Each axle of our test rover is an open frame round two wheel motors. You have the plate that closes it above and, turned over, below.

From the vehicle's centreline: the beam's sides are at ±75 mm. Its four M8 screws stand at ±48 across and ±50 lengthwise, and two 8 mm dowels at ±48 across on the axle line. The dowels must stay in your plate when it comes off. End plates, 150 mm wide and 20 mm thick, have their outer faces at ±385 mm, with four M8 threads in each edge at ±18 and ±54 lengthwise.

The faces that the two plates lie on are 170 mm apart. Separate webs carry the upright shear. The worst knock is 900 N on a wheel, 470 mm out. Fitters need to reach the motors and their plugs. Eight a year; our deburring drum stops at 300 mm.

The plate works as one flange of a deep frame. The knock gives 900 N x 0.395 m = 356 N m at the beam's side. With 8 mm plates, whose middles are 178 mm apart, that is 2.0 kN along each.

So there is metal to spare, and four windows of 90 x 110 mm open the way to motors and plugs. Beside a window 60 x 8 mm remains, which sees 4.2 MPa. Window corners have a 12 mm radius.

6061 plate is laser-cut to 150 x 770 mm, flush with the end plates' outer faces. All screw holes are 9 mm, so they forgive small errors. Position comes from the dowels: their holes are drilled and reamed to 7.97 mm, and the pins press in and stay. At 770 mm the plate doesn't fit the drum, so its edges are broken on the router.

The model, in OpenSCAD:

```openscad
// Axle plate.

$fn = 96;

CLEAR_8 = 9;  // M8 clearance hole, ISO 273 medium
DRIVE_Y = 385;
END_PLATE_T = 20;
AXLE_W = 150;
AXLE_PLATE_T = 8;
AXLE_BOLT_X = 50;
AXLE_BOLT_Y = 48;
DOWEL_SEAT_D = 7.97;
AXLE_WINDOW = [90, 110];
AXLE_WINDOW_R = 12;
AXLE_WINDOW_Y = [155, 285];
END_SCREW_X = [-54, -18, 18, 54];
AXLE_BOLTS = [for (x = [-AXLE_BOLT_X, AXLE_BOLT_X], y = [-AXLE_BOLT_Y, AXLE_BOLT_Y]) [x, y]];
AXLE_DOWELS = [[0, -AXLE_BOLT_Y], [0, AXLE_BOLT_Y]];
END_SCREWS = [for (side = [-1, 1], x = END_SCREW_X) [x, side * (DRIVE_Y - END_PLATE_T / 2)]];

module rounded_rectangle(size, r) {
    offset(r = r)
        square([size[0] - 2 * r, size[1] - 2 * r], center = true);
}

module holes(points, d) {
    for (p = points)
        translate(p)
            circle(d = d);
}

linear_extrude(height = AXLE_PLATE_T)
    difference() {
        rounded_rectangle([AXLE_W, 2 * DRIVE_Y], 2);
        for (side = [-1, 1], y = AXLE_WINDOW_Y)
            translate([0, side * y])
                rounded_rectangle(AXLE_WINDOW, AXLE_WINDOW_R);
        holes(concat(AXLE_BOLTS, END_SCREWS), CLEAR_8);
        holes(AXLE_DOWELS, DOWEL_SEAT_D);
    }
```
